When the robot's arm is folded by hand, a square steel cross-piece of the push rod can knock against the forearm's lower edges. Each edge needs a guard there.

The forearm is a painted aluminium box. Take its lower corner as datum. The side wall rises from it, and the floor runs inward. A row of Ø4 rivets holds the floor to the wall, 14 above the corner and 66 apart; the guard may share two of them, with longer rivets whose heads stand 1.7 high. The cross-piece is 25 wide. It meets the edge corner first, between those two but only about 10 from the one nearer the wrist.

The rod's side rails pass 5 mm from the wall, so guard and rivet heads must stay inside that. Knocks are light, as the stops take the energy. 120 a year.

A short angle of 2 mm 5052 sheet is enough: laser-cut, folded once, and replaceable by drilling out two rivets.

Thickness is set by the passing rail. With 2 mm of sheet and 1.7 of rivet head it stands 3.7 from the wall, leaving 1.3. A 4 mm sheet would touch.

It is 90 long, which takes in both rivets and reaches more than 20 past the cross-piece's line of contact toward the wrist, and more than 60 the other way. The upright leg reaches 23 above the forearm's corner, past the rivet line. The lower leg turns 14 inward under the floor and hangs 2 below it. That gap lets the lip give a little under a knock, so the guard takes the mark and the forearm's paint doesn't. The Ø4.1 holes match the existing row.

CAD program (build123d, mm):

```python
"""Edge guard. y points up, from 70 above the forearm's lower corner; x = 0 is midway between the two rivets, and z = 0 is the wall's outer face."""

from functools import cache
from build123d import *

FORE_BOTTOM = -70
RIVET_Y = -56
RIVET_HOLE = 4.1
RIVET_PITCH = 66
GUARD_L = 90
GUARD_T = 2
GUARD_H = 25
GUARD_LIP = 16


def above(points, z):
    """Places at height z from which holes and screws go down."""
    return [Pos(x, y, z) for x, y in points]


def cutter(*points):
    """A round cutter from its half outline (r, z), which starts and ends on the axis."""
    return Solid.revolve(Face(Wire.make_polygon([(r, 0, z) for r, z in points])), 360, Axis.Z)


def bored(places, diameter, depth, lead=0):
    """Plain holes, with a lead-in where something is fitted."""
    mouth = [(diameter / 2 + lead, 0), (diameter / 2, -lead)] if lead else [(diameter / 2, 0)]
    tool = cutter((0, 0), *mouth, (diameter / 2, -depth), (0, -depth))
    return [at * tool for at in places]


def cut(*tools):
    """Takes lists of cutters out of the part that is being built."""
    add([tool for group in tools for tool in (group if isinstance(group, list) else [group])], mode=Mode.SUBTRACT)


def angle_section(wall, bend, high, wide):
    """A bent corner: its outside corner at the origin, one leg down -x and one along -y."""
    with BuildSketch() as section:
        RectangleRounded(4 * high, 4 * wide, bend + wall, align=Align.MAX)
        with Locations((-wall, -wall)):
            RectangleRounded(4 * high, 4 * wide, bend, align=Align.MAX, mode=Mode.SUBTRACT)
        Rectangle(high, wide, align=Align.MAX, mode=Mode.INTERSECT)
    return section.sketch


@cache
def make_edge_guard():  # where the rod's rung would touch
    with BuildPart() as guard:
        leg = Plane((-GUARD_L / 2, FORE_BOTTOM - GUARD_T - GUARD_T, GUARD_T), (0, -1, 0), (-1, 0, 0)) * angle_section(GUARD_T, GUARD_T, GUARD_H + GUARD_T, GUARD_LIP)
        extrude(leg, GUARD_L, dir=(1, 0, 0))
        cut(bored(above([(side * RIVET_PITCH / 2, RIVET_Y) for side in (-1, 1)], GUARD_T), RIVET_HOLE, GUARD_T))
    return guard.part


result = make_edge_guard()
```
